- Softens the landing of cherry tomatoes in a robot's plastic hopper.
- Hopper floor: flat, 352 long and 92.2 wide between its bends. It slopes 14° down to a gate at its low end. Datum: that low edge.
- The gate's lower edge sweeps over the first 5 mm.
- A dam crosses the floor about 305 from the low edge, with a gap of 4.7 under it. Fruit lands on both sides of the dam.
- Fruit: 20 to 35 mm, about 15 g, falling up to 220 mm; later up to 1.5 kg lies on it.
- It is wiped with wet cloths and must not soak up juice.
- 30 a year.

Closed-cell foam takes the knock and doesn't drink juice. I use self-adhesive sheet, cut by laser, so it needs no tool and no separate glue.

It is 3 mm thick. If a fruit squeezes it by 2 mm, a fall of 220 is stopped at about 110 times the fruit's weight on average, or 16 N. The foam pushes back harder the deeper the fruit sinks, so the peak is at least twice that, about 32 N. That is an estimate, to be tested with ripe fruit. Thicker foam would be softer, but the gap under the dam is only 4.7, and the lining has to run through it to protect the floor beyond.

The piece is 340 x 90. It begins 10 mm from the low edge, clear of the gate, and stops 2 short of the upper end. At the sides it stays 1 mm inside the bends, so it lies flat and its edges don't lift. Corners of 5 mm radius peel less easily than sharp ones.

It runs so far up because fruit lands beyond the dam too. If it stopped 20 mm short of the upper end, nearly half of the floor there would be bare, and fruit would strike hard plastic. The 2 mm that remain are for sticking it down by hand without an overhang.

The model, in CadQuery:

```python
"""Lining."""

import cadquery as cq

HOPPER_FLOOR_LEN = 352
LINING_T = 3

x0, x1 = 10, HOPPER_FLOOR_LEN - 2
y0, y1 = -45, 45

result = (
    cq.Workplane("XY")
    .center((x0 + x1) / 2, (y0 + y1) / 2)
    .rect(x1 - x0, y1 - y0)
    .extrude(LINING_T)
    .edges("|Z")
    .fillet(5)
)
```
